- Holds a water monitor's lamp optics, detector optics and two probes, sealed through a pod's floor.
- Datum: floor's underside, centre of its 78.3 mm opening; z up.
- Floor: four M4 threads on R51 at 0°, 90°, 180°, 270°, facing down; 4 mm dowel hole on R51 at 67.5°.
- Detector axis: vertical at y = 22. Lamp axis: through y = -10, z = 1, leaning 20° so that it nears the detector's below.
- On each axis: a 25 × 3 mm window in an M30 × 1 ring, 9 mm high, from below; a 20 mm lens; an M24 × 1 tube from above, its shoulder 24 mm above the window's seat.
- A foil heater, 17 mm across, on each window's dry face, wired to the inside.
- Probes: M12 × 1.5, from below, at x = ±27, y = -3.
- Light shield below: four M4 screws on R51 at 45° to the floor's; 250 N upward.
- Chassis legs 80 mm apart above z = 17.
- Spray; 300 a year.

The two axes must keep their angle for years, so I cut both from one piece of 6061-T6. It is turned from bar, then milled from both sides, with the lamp's bore cut on an angle plate. Black anodising cuts stray light.

A body of 78 mm fits the opening and passes between the chassis legs with 1 mm each side. Its groove, 75.3 mm at the root, squeezes a 2 mm O-ring by a quarter. A flange of 114 × 8 mm bears on the floor and takes the shield's push directly.

The window bores are 30 mm wide on 32 mm centres, so only 2 mm stands between them. Each window seals on an O-ring in a face groove.

The heaters lie in recesses 17.6 mm wide. Their wires leave by slanted 2 mm holes into upright 3 mm ones, past the lenses. Blind threads are tapped three pitches deeper than their mates reach.

The model, in CadQuery:

```python
"""Optical block. z = 0 bears on the tub's floor. From below it takes both windows, both probes and the shield; from above, the lenses and their tubes."""

import math
import cadquery as cq

FACE_GROOVE_W = 2.7
LEAD_IN = 0.5
LAMP_Y, VIEW_Y, LAMP_TILT = -10, 22, 20
BLOCK_D, BLOCK_H, BLOCK_FLANGE_D, BLOCK_FLANGE = 78, 29, 114, 8
BLOCK_GROOVE_D = 75.3
BLOCK_GROOVE_Z = 3
BLOCK_SCREW_R = 51
BLOCK_SINK = (8.5, 3)
SHIELD_TURN = 45
DOWEL_TURN = 67.5
DOWEL_D = 4
WINDOW_T = 3
WINDOW_SEAT = 1
WINDOW_SEAL_R = 11
WINDOW_GROOVE = 1.4
RING_THREAD = 30
RING_THREAD_L = 4.5
APERTURE = 14
LENS_D = 20
LENS_SEAT, LENS_POCKET, TUBE_SEAT, TUBE_SEAT_D = 8, 12.5, 24, 29  # along each axis, from the window's seat
TUBE_THREAD = 24
TUBE_THREAD_L = 6.5
TAP_LEAD = 3  # pitches that a blind thread is tapped beyond its mate
HEATER_ROOM = (17.6, 3.5)
WIRE_HOLE, WIRE_SLOPE, RISER_D, RISER_AT = 2, 45, 3, 17.5  # its lead's way past the lens, plugged with black silicone
FITTING_THREAD = (12, 1.5)
PROBE_AT = (27, -3)
PROBE_THREAD_L = 14


def polar(r, a):
    return r * math.cos(math.radians(a)), r * math.sin(math.radians(a))


def tan(a):
    return math.tan(math.radians(a))


def turned(*points):
    """A solid of revolution from (radius, height) corners."""
    return cq.Workplane("XZ").polyline(points).close().revolve(360, (0, 0, 0), (0, 1, 0)).val()


def post(d, z0, z1, slope):
    """A drafted boss or core pin: root at z0, diameter d at its tip z1."""
    return turned((0, z0), (d / 2 + abs(z1 - z0) * tan(slope), z0), (d / 2, z1), (0, z1))


BLOCK_SCREWS = [polar(BLOCK_SCREW_R, a) for a in range(0, 360, 90)]
DOWEL = polar(BLOCK_SCREW_R, DOWEL_TURN)


def face_groove(r, z, depth, width=FACE_GROOVE_W):
    return turned(*((r + side * width / 2, h) for side, h in ((-1, z), (1, z), (1, z + depth), (-1, z + depth))))


def side_groove(root_d, z, width):
    """A groove round a spigot, from z upward."""
    return turned((root_d / 2, z), (root_d, z), (root_d, z + width), (root_d / 2, z + width))


WINDOWS = [cq.Vector(0, LAMP_Y, 0), cq.Vector(0, VIEW_Y, 0)]
AXES = [cq.Location(cq.Vector(0, LAMP_Y, WINDOW_SEAT), cq.Vector(1, 0, 0), LAMP_TILT),
        cq.Location(cq.Vector(0, VIEW_Y, WINDOW_SEAT))]  # lamp, detector
PROBES = [(side * PROBE_AT[0], PROBE_AT[1]) for side in (1, -1)]  # temperature, conductivity
SHIELD_SCREWS = [polar(BLOCK_SCREW_R, a + SHIELD_TURN) for a in range(0, 360, 90)]
RING_TAP, TUBE_TAP, PROBE_TAP = RING_THREAD_L + TAP_LEAD, TUBE_THREAD_L + TAP_LEAD, PROBE_THREAD_L + TAP_LEAD * FITTING_THREAD[1]
WIRE_WAY = cq.Vector(math.cos(math.radians(WIRE_SLOPE)), 0, math.sin(math.radians(WIRE_SLOPE)))
WIRE_MOUTHS = [p + cq.Vector(HEATER_ROOM[0] / 2, 0, WINDOW_SEAT + HEATER_ROOM[1]) for p in WINDOWS]  # in the corner of each heater's recess
WIRE_L = (RISER_AT - HEATER_ROOM[0] / 2) / WIRE_WAY.x
RISERS = [p + WIRE_WAY * WIRE_L for p in WIRE_MOUTHS]  # where each slanted hole meets its upright one


def block_outline():
    """(radius, height) from the top down to the underside."""
    r, f = BLOCK_D / 2, BLOCK_FLANGE_D / 2
    return [(r - 1, BLOCK_H), (r, BLOCK_H - 1), (r, 0), (f - 0.5, 0), (f, -0.5), (f, 0.5 - BLOCK_FLANGE), (f - 0.5, -BLOCK_FLANGE)]


def stepped(z, *steps):
    """A bore that begins at z; steps: (diameter, where it ends)."""
    starts = [z, *(end for _, end in steps)]
    return turned((0, z), *((d / 2, h) for (d, end), start in zip(steps, starts) for h in (start, end)), (0, starts[-1]))


under, (port, pitch) = -BLOCK_FLANGE, FITTING_THREAD
window_bore = stepped(under, (RING_THREAD, under + RING_TAP), (RING_THREAD - 1, WINDOW_SEAT), (HEATER_ROOM[0], WINDOW_SEAT + HEATER_ROOM[1]))
lens_bore = stepped(-WINDOW_T, (APERTURE, LENS_SEAT), (LENS_D + 0.2, LENS_POCKET), (TUBE_THREAD - 1, TUBE_SEAT - TUBE_TAP), (TUBE_THREAD, TUBE_SEAT),
                    (TUBE_SEAT_D, 2 * TUBE_SEAT))

block = cq.Workplane(obj=turned((0, BLOCK_H), *block_outline(), (0, under)))
block = block.cut(side_groove(BLOCK_GROOVE_D, BLOCK_GROOVE_Z, FACE_GROOVE_W))

for p, axis in zip(WINDOWS, AXES):
    block = (
        block.cut(window_bore.translate(p))
        .cut(lens_bore.moved(axis))
        .cut(post(RING_THREAD, under, under + LEAD_IN, 45).translate(p))
        .cut(post(TUBE_THREAD, TUBE_SEAT, TUBE_SEAT - LEAD_IN, 45).moved(axis))
        .cut(face_groove(WINDOW_SEAL_R, WINDOW_SEAT, WINDOW_GROOVE).translate(p))
    )

for mouth, riser in zip(WIRE_MOUTHS, RISERS):
    slanted = (
        cq.Workplane(cq.Plane(origin=mouth, xDir=(0, 1, 0), normal=WIRE_WAY))
        .workplane(offset=-WIRE_HOLE)
        .circle(WIRE_HOLE / 2)
        .extrude(WIRE_HOLE + WIRE_L)
    )
    upright = (
        cq.Workplane("XY", origin=(riser.x, riser.y, riser.z - WIRE_HOLE))
        .circle(RISER_D / 2)
        .extrude(BLOCK_H - riser.z + WIRE_HOLE)
    )
    block = block.cut(slanted).cut(upright)

result = (
    block.copyWorkplane(cq.Workplane("XY", origin=(0, 0, under)))
    .pushPoints(PROBES).circle(port / 2).cutBlind(PROBE_TAP)
    .pushPoints(PROBES).circle((port - pitch) / 2).cutBlind(BLOCK_H - under)
    .pushPoints(BLOCK_SCREWS).circle(BLOCK_SINK[0] / 2).cutBlind(BLOCK_SINK[1])
    .pushPoints(BLOCK_SCREWS).circle(4.5 / 2).cutBlind(BLOCK_FLANGE)
    .pushPoints(SHIELD_SCREWS).circle(2).cutBlind(BLOCK_FLANGE)  # M4
    .pushPoints([DOWEL]).circle(DOWEL_D / 2).cutBlind(BLOCK_FLANGE)
)
```
